- Printed face of a sloping control panel; it seals the panel against drips and is pressed by fingers.
- Datum: middle of the panel's top edge, y up the slope, mm.
- Recess in the panel, into which this part is glued: 150.5 x 52.5 and 0.175 deep, centred at (0, -26.5), upper corners R4.25, lower R11.25.
- Displays behind it: 22.5 x 14 at (-41.5, -13.2) and 30 x 14 at (-5, -13.2). Lamps of 3 mm at (-60.5, -6.5) and (-60.5, -20). A dark pane, 78 x 21, is stuck under this part there.
- Key switches at (-41.5, -35) and (-5, -35), under 20 mm openings; they travel 0.25, starting 0.225 below this part.
- Knob at (52, -29.7), over a raised dam 12.4 across.
- Wiped with detergent and alcohol.
- 5,000 a year.

A finger has to bend this sheet many thousands of times, and alcohol must not craze it. Polyester film does both, takes print and is cheap to die cut.

At 0.175 mm thick it gives easily over a 20 mm opening for the half millimetre of gap and travel. I leave it uncut over the keys, so no water gets in where it is touched most.

The outline is 150 x 52 mm, 0.25 mm smaller all round than the recess, so its edge lies protected and can't be picked up.

The display windows are 21.9 and 29.4 mm wide and 13.4 mm high, a little smaller than the displays, which hides their edges. The lamp holes are 3.4 mm. The pane beneath closes all four openings. Round the knob a 13.2 mm hole clears the dam by 0.4 mm. Every web between openings is well over 3 mm, so the film doesn't tear in the die.

The model, in OpenSCAD:

```openscad
// Overlay.

$fn = 96;

OVERLAY_W = 150;
OVERLAY_H = 52;
OVERLAY_T = 0.175;
OVERLAY_TOP = -0.5;
OVERLAY_R = [4, 11];  // top corners, bottom corners
DISPLAYS = [[3, -41.5], [4, -5]];  // digits, x
DISPLAY_Y = -13.2;
DIGIT_PITCH = 7.5;
DISPLAY_H = 14;
LAMPS = [[-60.5, -6.5], [-60.5, -20]];
LAMP_HOLE = 3.4;
WINDOW_LAP = 0.6;
WINDOW_R = 1.2;
KNOB_AT = [52, -29.7];
KNOB_HOLE = 13.2;

module overlay_outline() {
    hull()
        for (side = [-1, 1]) {
            translate([side * (OVERLAY_W / 2 - OVERLAY_R[0]), OVERLAY_TOP - OVERLAY_R[0]])
                circle(r = OVERLAY_R[0]);
            translate([side * (OVERLAY_W / 2 - OVERLAY_R[1]), OVERLAY_TOP - OVERLAY_H + OVERLAY_R[1]])
                circle(r = OVERLAY_R[1]);
        }
}

module rounded_rectangle(w, h, r) {
    offset(r = r)
        square([w - 2 * r, h - 2 * r], center = true);
}

linear_extrude(height = OVERLAY_T)
    difference() {
        overlay_outline();
        for (display = DISPLAYS)
            translate([display[1], DISPLAY_Y])
                rounded_rectangle(display[0] * DIGIT_PITCH - WINDOW_LAP, DISPLAY_H - WINDOW_LAP, WINDOW_R);
        for (lamp = LAMPS)
            translate(lamp)
                circle(d = LAMP_HOLE);
        translate(KNOB_AT)
            circle(d = KNOB_HOLE);
    }
```
